Design the crank that turns a switch's blade rotor by 50°, but only once its spring has passed dead centre. It turns on a 7.9 mm shaft seat with 3.2 mm between shoulder and clip. Angles run counterclockwise from the shaft, seen from the rotor, at OFF. A 6 mm drive pin at 28 mm radius travels from 116° to 244° and back; the crank must wait until the pin is 14° past 180°, both ways. A fixed 14 mm post at 23 mm radius, 286°, ends the swing, and takes a blow estimated at 8 kN from crank and drive disc. The crank carries three pins with 5 mm spigots: two at 13 mm radius, 0° and 180°, for the rotor, and one at 57 mm, 328.5°, for the pointer linkage. While the cover is open at OFF, a pawl locks the drive disc: its 8 mm nose comes in at 306°, to about 33 mm radius and 0.8 mm behind the crank. The pawl's end play lets the nose tilt about 1.6 mm towards the crank, whose edge must leave it room. Freeing stuck blades takes 200 N x 76 mm by hand plus 4.6 Nm of spring, 20 Nm. 8,000 operations; 1,500 a year.

Lost motion is the point of this piece, and a slot provides it. The pin travels 128° and the rotor 50°, so the drive slot is 78° long, 6.4 mm wide for the 6 mm pin. The pin meets its end at 194° and carries the crank from there.

A second slot lets the crank swing round the stop post. It is 15 mm wide, so its ends have a 7.5 mm radius, close to the post's 7, and spread the blow. The disc's 38 mm radius leaves 6.8 mm of rim outside the drive slot and 7.5 mm outside the stop slot, or 3.9 mm at the notch in its edge. Only a 16 mm arm goes on to the pin at 57 mm, because a full disc of that size would add inertia to every blow. 

With stuck blades the pin presses with 20 / 0.028 = 714 N on 6 x 3 mm, 40 MPa, which is low for S355. The outline is laser-cut from 3 mm plate, the 8 mm bore reamed for a close fit, and the pins are welded into 5.2 mm holes before zinc plating.

The part in CadQuery (millimetres):

```python
"""Rotor crank. Turns on the shaft, and stands still until the drive pin is past dead centre."""

from math import atan2, cos, degrees, radians, sin
import cadquery as cq

PLATE = 3
AXIS_X, AXIS_Z = -214, 45  # the shaft's place in the switch's box; with HUB and LEVER_Z it gives the angle of the pointer linkage's pin
SHAFT = cq.Vector(AXIS_X, -AXIS_Z)
CRANK_SEAT = 8
PIN_D = 6
PLAY = 0.2
DISC_R = 38
PIN_R = 28
STOP_R = 23
STOP_ANGLE = 286
STOP_D = 14
ROTOR_SWING = 50
PICK_UP = 14
DISC_SWING = 2 * (ROTOR_SWING + PICK_UP)
PIN_ANGLE = 180 - DISC_SWING / 2
NOTCH_ANGLE = 306
NOTCH_R = 32.5
NOSE_W = 8
HUB = cq.Vector(-66.5, 113.5)
LEVER_Z = -28
LINK_PIN_R = 57
LINK_SPIGOT = 5
COUPLING_R = 13


def polar(r, angle):
    return cq.Vector(r * cos(radians(angle)), r * sin(radians(angle)))


def heading(v):
    return degrees(atan2(v.y, v.x))


LEVER_X = LEVER_Z + PLATE / 2
LINK_LINE = heading(cq.Vector(LEVER_X, HUB.x) - SHAFT)
LINK_ANGLE = LINK_LINE - ROTOR_SWING / 2
LINK_PIN = polar(LINK_PIN_R, LINK_ANGLE)
COUPLING_PINS = [polar(side * COUPLING_R, 0) for side in (-1, 1)]


def arm(r0, r1, angle, width):
    middle = polar((r0 + r1) / 2, angle)
    return (
        cq.Workplane("XY")
        .center(middle.x, middle.y)
        .slot2D(r1 - r0 + width, width, angle)
        .extrude(PLATE)
    )


def arc_slot(r, start, swing, width):
    inner, outer = r - width / 2, r + width / 2
    middle, end = start + swing / 2, start + swing
    first = polar(outer, start)
    return (
        cq.Workplane("XY")
        .moveTo(first.x, first.y)
        .threePointArc(polar(outer, middle), polar(outer, end))
        .threePointArc(polar(r, end) + polar(width / 2, end + 90), polar(inner, end))
        .threePointArc(polar(inner, middle), polar(inner, start))
        .threePointArc(polar(r, start) + polar(width / 2, start - 90), first)
        .close()
        .extrude(PLATE)
    )


def slotted_disc(swing, notch):
    """The stop post meets only the ends of its slot; notch is the room beside the pawl's nose."""
    room = 1
    short = degrees((room - PLAY) / 2 / STOP_R)
    nose = (
        cq.Workplane("XY")
        .box(DISC_R - NOTCH_R + 1, NOSE_W + notch + 2, PLATE, centered=False)
        .translate((NOTCH_R, -NOSE_W / 2 - notch, 0))
        .rotate((0, 0, 0), (0, 0, 1), NOTCH_ANGLE)
    )
    return (
        cq.Workplane("XY")
        .circle(DISC_R)
        .extrude(PLATE)
        .cut(arc_slot(STOP_R, STOP_ANGLE - swing + short, swing - 2 * short, STOP_D + room))
        .cut(nose)
    )


crank = (
    slotted_disc(ROTOR_SWING, notch=1.2)
    .union(arm(DISC_R + 2, LINK_PIN_R, LINK_ANGLE, 16))
    .cut(arc_slot(PIN_R, PIN_ANGLE, DISC_SWING - ROTOR_SWING, PIN_D + 2 * PLAY))
    .faces(">Z")
    .workplane(origin=(0, 0, PLATE))
    .hole(CRANK_SEAT)
    .pushPoints([LINK_PIN, *COUPLING_PINS])
    .hole(LINK_SPIGOT + PLAY)
)

result = crank
```
